Grippers bolt to this plate at the end of an 8 kg palletizing robot. Its lower face must follow ISO 9409-1-80-6-M8: a 50 mm centring recess, six M8 threads and an 8 mm dowel hole on an 80 mm circle.

Above it is the output of a strain wave reducer: a 70 mm disc that stands 3.5 mm proud of the fixed case, with eight M6 threads on a 36 mm circle and a 6 mm dowel at 28 mm radius. The drive can peak at 74 N m. Gripper changes are frequent, and a dealer must be able to pin the plate at its zero angle from the side. Every gram here loads the whole arm. We need 300 a year.

Light weight and threads that are used often point to 7075-T6, turned from bar. The disc is 100 mm across and 20 mm thick, which gives the M8 threads 13 mm of depth without breaking through.

The reducer's screws sit inside the gripper's centring recess. That recess is 6.5 mm deep, and the M6 heads are sunk another 6.2 mm into its floor, so nothing touches the gripper's spigot; 4.3 mm of metal remains under each head. With 8 kN in each screw and a friction of 0.15, the joint holds 8 × 8,000 × 0.15 × 0.018 = 173 N m against the 74 N m peak. The dowel only has to set the angle.

A 3 mm deep seat on the back centres on the reducer's output and leaves 0.5 mm to the fixed case. A reamed 6 mm hole in the rim takes the zero gauge. The seats stay free of paint.

The part in FreeCAD (millimetres):

```python
"""Tool flange, drawn upside down: its back, toward the reducer, is on z = 0, and the gripper's face is on top at z = 20."""

from math import cos, radians, sin

import FreeCAD as App
import Part
from FreeCAD import Vector

WAYS = {"-Y": Vector(0, -1, 0), "+Z": Vector(0, 0, 1), "-Z": Vector(0, 0, -1)}


def polar(r, angle):
    return r * cos(radians(angle)), r * sin(radians(angle))


def ring(z, circle, count):
    """Mouths of holes on a bolt circle."""
    return [(*polar(circle / 2, 360 * k / count), z) for k in range(count)]


PITCH = {3: 0.5, 4: 0.7, 5: 0.8, 6: 1, 8: 1.25, 10: 1.5}
TAP_DRILL = {3: 2.5, 4: 3.3, 5: 4.2, 6: 5, 8: 6.8, 10: 8.5}
J4_OUTPUT = 70
J4_OUTPUT_CIRCLE = 36
ZERO_PIN = 6
FLANGE_THICK, FLANGE_D, FLANGE_RECESS, RECESS_DEEP, TOOL_CIRCLE = 20, 100, 50, 6.5, 80  # ISO 9409-1-80-6-M8
FLANGE_DOWEL_R, FLANGE_DOWEL = 28, (6, 14)  # it clocks the flange on the reducer
OVERCUT = 1  # the cutters reach this far into the open


def turned(profile):
    """A profile of (diameter, z), revolved."""
    points = [Vector(d / 2, 0, z) for d, z in profile]
    face = Part.Face(Part.makePolygon(points + points[:1]))
    return face.revolve(Vector(0, 0, 0), Vector(0, 0, 1), 360)


def drilled_depth(d, depth, kind):
    """How deep the drill's full diameter goes under a blind thread or a blind reamed hole."""
    return depth + (2 * PITCH[d] if kind == "tap" else 1)


def hole_profile(d, depth, kind, sink):
    if sink:
        wide, deep = sink
        profile = [(0, OVERCUT), (wide, OVERCUT), (wide, -deep), (d, -deep)]
    else:
        profile = [(0, OVERCUT), (d, OVERCUT)]
    if kind == "through":
        return profile + [(d, -depth - OVERCUT), (0, -depth - OVERCUT)]
    core = TAP_DRILL[d] if kind == "tap" else d - 0.2
    deep = drilled_depth(d, depth, kind)
    return profile + [(d, -depth), (core, -depth), (core, -deep), (0, -deep - 0.3 * core)]


def holes(points, way, d, depth, kind="through", sink=None):
    """Cutters of like holes: their mouths, the way they open, diameter and depth; kind is "through", "tap" or "ream", and sink is a counterbore (d, depth)."""
    tool = turned(hole_profile(d, depth, kind, sink))
    turn = App.Rotation(Vector(0, 0, 1), WAYS[way])
    return [tool.transformed(App.Placement(Vector(*p), turn).toMatrix()) for p in points]


RECESS_FLOOR = FLANGE_THICK - RECESS_DEEP
TOOL_FLANGE = [(FLANGE_RECESS + 1, FLANGE_THICK), (FLANGE_D - 2, FLANGE_THICK), (FLANGE_D, FLANGE_THICK - 1), (FLANGE_D, 0.5), (FLANGE_D - 1, 0), (J4_OUTPUT + 1, 0), (J4_OUTPUT, 0.5),
               (J4_OUTPUT, 3), (20, 3), (20, RECESS_FLOOR), (FLANGE_RECESS, RECESS_FLOOR), (FLANGE_RECESS, FLANGE_THICK - 0.5)]
FLANGE_SINK = 6.2
TOOL_FLANGE_CUTS = {"screws": holes(ring(RECESS_FLOOR, J4_OUTPUT_CIRCLE, 8), "+Z", 6.6, RECESS_FLOOR - 3, sink=(11, FLANGE_SINK)),
                    "tool threads": holes(ring(FLANGE_THICK, TOOL_CIRCLE, 6), "+Z", 8, 13, "tap"),
                    "tool dowel": holes([(0, TOOL_CIRCLE / 2, FLANGE_THICK)], "+Z", 8, 10, "ream"),
                    "reducer dowel": holes([(FLANGE_DOWEL_R, 0, 3)], "-Z", FLANGE_DOWEL[0], FLANGE_DOWEL[1] / 2, "ream"),
                    "zero pin hole": holes([(0, -FLANGE_D / 2, FLANGE_THICK / 2)], "-Y", ZERO_PIN, 8, "ream")}

piece = turned(TOOL_FLANGE)
for tools in TOOL_FLANGE_CUTS.values():
    piece = piece.cut(tools)

result = piece
Part.show(result)
```
